A plasma chamber has a quartz window in its ceiling, held down by a resilient pad on its rim. This part lies between the quartz and the metal seat below it.

- Quartz: 160 mm across, 15 mm thick. It must not touch metal.
- Seat: flat, from a 130 mm opening on the same axis out to the O-ring's groove, which begins at 138.8 mm.
- An O-ring of 4 mm cord, 140 mm inside, surrounds the part. Its groove floor lies 2.55 mm below the seat, and the quartz must squeeze the cord by 20 to 28%.
- Stay between the opening and the O-ring, and shield the O-ring from the plasma.
- Load: up to 4.5 kN from the pad, plus 0.101 N/mm² × π/4 × 144² = 1.6 kN from the atmosphere.
- Oxygen, argon, hydrogen and CF4 plasma at the inner edge; an estimated 130 °C at the O-ring.
- 30 a year.

The O-ring sets the thickness. With 0.5 mm under the quartz the cord has 2.55 + 0.5 = 3.05 mm of height, a squeeze of 24%, in the middle of the range.

PTFE is soft enough to spare the quartz and stands well over 130 °C. CF4 plasma hardly attacks it, as it is fully fluorinated itself, but oxygen plasma slowly wears it away from the inner edge. How fast is not known, so look at that edge whenever the window is out, and replace a worn ring. The ring runs from 131 to 139 mm: its inner edge stays 0.5 mm back from the opening, and its outer edge ends just inside the O-ring. So it fills most of the gap through which plasma could reach the rubber.

The ring's outermost 0.1 mm overhangs the groove and carries nothing. The full 6.1 kN on the remaining π/4 × (138.8² − 131²) = 1,650 mm² is 3.7 MPa. PTFE creeps under a lasting load, but a film this thin has little height to lose, and the resilient pad above follows it down.

A plain flat ring is cut from film, which suits 30 a year and makes it cheap to replace.

The part in FreeCAD (millimetres):

```python
"""Window cushion. The quartz rests on it; it lies inside the O-ring, and keeps the plasma from it."""

import FreeCAD as App
import Part
from FreeCAD import Vector

WINDOW_HOLE = 130
WINDOW_SEAL = 140
WINDOW_CUSHION = 0.5

inside = WINDOW_HOLE + 1
outside = WINDOW_SEAL - 1
long = WINDOW_CUSHION

disc = Part.makeCylinder(outside / 2, long)
bore = Part.makeCylinder(inside / 2, long)

result = disc.cut(bore)
Part.show(result)
```
